This crank turns the main shaft of a circuit breaker when the closing mechanism pushes on it; a second one on the same shaft works the open/closed flag. The shaft is 20 mm in diameter and the crank must stay fixed on it for life. An 8 mm pin, 32 mm from the shaft's axis and parallel to it, joins the crank to a pair of links that stand 10.6 mm apart, one on each side of it. In the closed position the shaft resists with an estimated 60 Nm, still to be tested, and the links act at a lever of 29 mm, so the pin carries about 2.1 kN. The shaft swings 42° in about 30 ms, and the contacts meet with a shock. With 2,000 breakers a year, 4,000 cranks are needed.

A flat lever is enough here, since pin and shaft are parallel and the links push in its plane. It is laser-cut from 10 mm S355 plate, which needs no die at 4,000 a year and welds well to the shaft. A weld cannot work loose under the shocks as a key could.

The thickness follows from the links: 10 mm between faces 10.6 mm apart leaves 0.3 mm on each side. It also gives the 8 mm pin enough seat, at 2,100 N / (8 × 10 mm²) = 26 MPa.

The hub is 36 mm across, which leaves 8 mm of steel round the 20 mm bore. The section through the bore carries 60 Nm / 1,790 mm³ = 34 MPa, with reserve for shocks. From there the sides run as tangents to a 20 mm eye, with no inside corner to crack. Both holes are reamed after cutting, because a laser's edge is too rough. Zinc follows after welding.

CAD program (build123d, mm):

```python
"""Drive crank."""

import math
from build123d import *

def polar(radius, angle, about=(0, 0)):
    return (about[0] + radius * math.cos(math.radians(angle)), about[1] + radius * math.sin(math.radians(angle)))


def heading(start, end):
    return math.degrees(math.atan2(end[1] - start[1], end[0] - start[0]))


PIN_D = 8
CRANK_T = 10
JACK_D = 20
DRIVE_CRANK = 32
CRANK_HUB = 18
CRANK_END = 10


def level(z):
    return Plane.XY.offset(z)


FLAT = level(0)


def discs(plane, places, diameter):
    with BuildSketch(plane) as sketch:
        with Locations(*places):
            Circle(diameter / 2)
    return sketch.sketch


def holes(plane, places, diameter, depth):
    extrude(discs(plane, places, diameter), depth, mode=Mode.SUBTRACT)


def lever(plane, hub, *ends):
    """Round ends (centre, radius), each tied to the hub by its tangents."""
    with BuildSketch(plane) as sketch:
        for centre, radius in (hub, *ends):
            with Locations(centre):
                Circle(radius)
        for centre, radius in ends:
            way, spread = heading(hub[0], centre), math.degrees(math.acos((hub[1] - radius) / math.dist(hub[0], centre)))
            Polygon(polar(hub[1], way - spread, hub[0]), polar(radius, way - spread, centre), polar(radius, way + spread, centre), polar(hub[1], way + spread, hub[0]), align=None)
    return sketch.sketch


O = (0, 0)
end = (DRIVE_CRANK, 0)

with BuildPart() as crank:
    extrude(lever(FLAT, (O, CRANK_HUB), (end, CRANK_END)), CRANK_T)
    holes(FLAT, [O], JACK_D, CRANK_T)
    holes(FLAT, [end], PIN_D, CRANK_T)

result = crank.part
```
